This is the rear end of a swinging holder for a mortar mixing tube. It closes against a fixed seat and opens a quarter turn for cleaning.

Take the shaft axis and the closing plane as datum. Two upright hinge pins stand 120 mm to the near side, 27 mm in front of the plane. Each sits in a fixed block, 35 mm wide and centred on the pin, that reaches 42 mm in front of the plane; one block stands from 88 to 114 mm above the axis, the other from 122 to 148 mm below it. One M12 swing bolt, 168 mm to the far side at axis height, pulls it shut. A foam ring, 164 mm outside and 135 mm inside, is squeezed against its rear face. Powder arrives through a 129.7 mm bore that ends 2 mm behind the plane.

Welded to its front face are a steel ring of 204 mm outside and 198 mm inside, an octagonal housing 228 mm across flats, and two 8 mm hinge arms lying flat from 114 to 122 mm above and below the axis. It carries 282 N m of mixing torque and an overhang of about 600 N m. Wet; 300 yearly.

One laser-cut plate of 8 mm mild steel can be the door, the gasket face and the base for everything welded in front.

Its bore is 139 mm. That is wider than the powder's 129.7 mm, so there is no edge for powder to pile against, and it still leaves a 12.5 mm wide face for the foam ring.

The near edge ends in line with the hinge pins. Every point of the rear face then moves away from the seat as soon as the holder turns; an edge beyond the pins would first swing back towards it. The near corners are cut off at 45° to clear the hinge blocks. Top and bottom reach 128 mm, 6 mm past the hinge arms, which leaves a ledge for their welds.

On the far side the plate narrows to an ear at 186 mm with a 14 mm slot, open outwards for the swing bolt. Corners are rounded to 8 mm. The plate is powder coated after welding.

The part in CadQuery (millimetres):

```python
"""Holder flange. The origin is on the shaft axis in the front face; the closing plane is at z = 8. x points to the far side, y up."""

import cadquery as cq

PLATE = 8
PORT_D = 139
SWING_Y = 168
EAR_Y = 186
EAR_H = 25
HINGE_PLATE_Y = (-150, 98)
HINGE_Y = 120

TUBE_FLANGE = [(-HINGE_Y, -50), (-42, -128), (HINGE_PLATE_Y[1], -128), (EAR_Y, -EAR_H), (EAR_Y, EAR_H), (HINGE_PLATE_Y[1], 128), (-42, 128), (-HINGE_Y, 50)]

result = (
    cq.Workplane("XY")
    .polyline(TUBE_FLANGE)
    .close()
    .extrude(PLATE)
    .edges("|Z")
    .fillet(8)
    .faces(">Z")
    .workplane(origin=(0, 0, 0))
    .hole(PORT_D)
    .center(SWING_Y + 20, 0)
    .slot2D(42 + 14, 14)
    .cutThruAll()
)
```
